The fairing of a drone's arm covers a 45 mm tube and the two motors at its tip, and has no lift to carry. Taking the rotors' axis as zero and X outward, it starts at X = -340 beside a round collar of 50 mm, and the tube ends at X = -42; the motors' bases are 68 mm across at Z = ±24 and their turning bells 76 mm, the propeller hubs begin at Z = ±54, and two M4 screws with 7 mm heads stand along Y through zero, their heads 18 mm out, and must be reached with a key. Phase wires pass round the motors inside and must never touch a bell, air has to flow through from top to bottom, and the build rate calls for 60 a year.

Since it only shapes the air and guards the wires, the skin can be thin: 1.1 mm along the arm and 1.6 mm round the motors. I make it in one piece of sintered PA12, because a mould for a closed arm blended into a barrel would need loose cores.

The barrel is 95 mm across its middle, open at both ends and about 99 mm high, which keeps it inside the hubs. At its narrower rim 1.9 mm remain round the bells. A shelf round each motor base, 1.2 mm thick with a 0.5 mm gap, keeps the phase wires in the space between the motors.

Three inner rings, each 5 mm wide with a 45.4 mm bore, are bonded to the tube; the skin touches it nowhere else. Side holes of 7.6 mm pass the screws, and their guides fit round the 7 mm heads, which keep the barrel upright. Loose powder leaves through the tube's way.

The model, in build123d:

```python
"""Arm. A skin that slides onto its spar and is bonded there; the heads of the two pod screws keep the pod upright.

It is drawn with X outward from the rotors' axis; the finished solid is then turned 45 degrees about Z, to lie on a diagonal of the powder bed.
"""

from build123d import *

POD_CIRCLE = 1230
POD_X = POD_CIRCLE / 2
SEAM = 275  # where each arm begins
GAP = 0.3
FIT = 0.2
OUT = (1, 0, 0)
ROOT_R = 25
ARM_TIP_R = 24
ARM_WALL, POD_WALL, ARM_BLEND = 1.1, 1.6, 19
POD_PROFILE = [(41.5, -51), (47.5, -4), (42, 48)]  # radius, z
POD_HOLE = 7.6  # wide enough to pass the head of a pod screw
ARM_RINGS = (SEAM + 4, 420, 555)
RING_W = 5
SHELF_T, SHELF_GAP = 1.2, 0.5  # a shelf round each motor's base keeps the wires from its bell
SPAR_D = 45
FLANGE_L = 3
HEAD_X = -42
HEAD_W = 24
PLATE_TOP = 24
CHEEK_T = 3
CHEEK_PLAY = 0.1
MOTOR_BASE_D = 68


def span(x, y, z):
    """A box between limits."""
    return Solid.make_box(x[1] - x[0], y[1] - y[0], z[1] - z[0], Plane((x[0], y[0], z[0])))


def rod(d, at, way, start, end):
    """A cylinder along way, between two distances from at."""
    return Solid.make_cylinder(d / 2, end - start, Plane(at, z_dir=way).offset(start))


ARM_LAY = Rot(0, 0, 45)


def arm_solid(depth=0, pod_depth=0):
    """Arm and pod, blended, each so deep under its outer face."""
    root = SEAM + GAP - POD_X
    with BuildPart() as arm:
        with BuildSketch(Plane.XZ):
            with BuildLine():
                low, _, high = barrel = [(r - pod_depth, z) for r, z in POD_PROFILE]
                ThreePointArc(*barrel)
                Polyline(high, (0, high[1]), (0, low[1]), low)
            make_face()
        revolve(axis=Axis.Z)
        add(Solid.make_cone(ROOT_R - depth, ARM_TIP_R - depth, -root - 30, Plane((root, 0, 0), x_dir=(0, 0, -1), z_dir=(1, 0, 0))))
        fillet(arm.edges().filter_by(GeomType.BSPLINE), ARM_BLEND + pod_depth)
    return arm.part


CHEEKS = (HEAD_W / 2, -HEAD_W / 2 - CHEEK_T - CHEEK_PLAY)  # each motor stands on a plate with two cheeks, which the two screws clamp; these are the cheeks' inner faces, in Y
CHEEK_OUT = CHEEK_T - CHEEKS[1]

guide = CHEEK_OUT + 1
with BuildPart() as ribs:
    add([span((x - POD_X, x - POD_X + RING_W), (-30, 30), (-30, 30)) for x in ARM_RINGS])
    add([rod(POD_HOLE + 2 * POD_WALL, (0, 0, 0), (0, side, 0), guide, 50) for side in (-1, 1)])  # guides for the screws, and their gussets
    with BuildSketch():
        with PolarLocations(0, 2):
            Polygon((-6, guide), (6, guide), (24, 50), (-24, 50), align=None)
    extrude(amount=POD_WALL / 2, both=True)
    for way in (-1, 1):
        with BuildSketch(Plane.XY.offset(way * (PLATE_TOP + 2))):
            Circle(POD_PROFILE[1][0])
            Circle(MOTOR_BASE_D / 2 + SHELF_GAP, mode=Mode.SUBTRACT)
        extrude(amount=way * SHELF_T)
with BuildPart() as arm:
    add(arm_solid())
    add(arm_solid(ARM_WALL, POD_WALL) - ribs.part, mode=Mode.SUBTRACT)
    add(rod(SPAR_D + 2 * FIT, (0, 0, 0), OUT, SEAM - POD_X, HEAD_X + FLANGE_L + 1), mode=Mode.SUBTRACT)
    add(rod(POD_HOLE, (0, 0, 0), (0, 1, 0), -60, 60), mode=Mode.SUBTRACT)
with BuildPart() as laid:
    add(ARM_LAY * arm.part)

result = laid.part
```
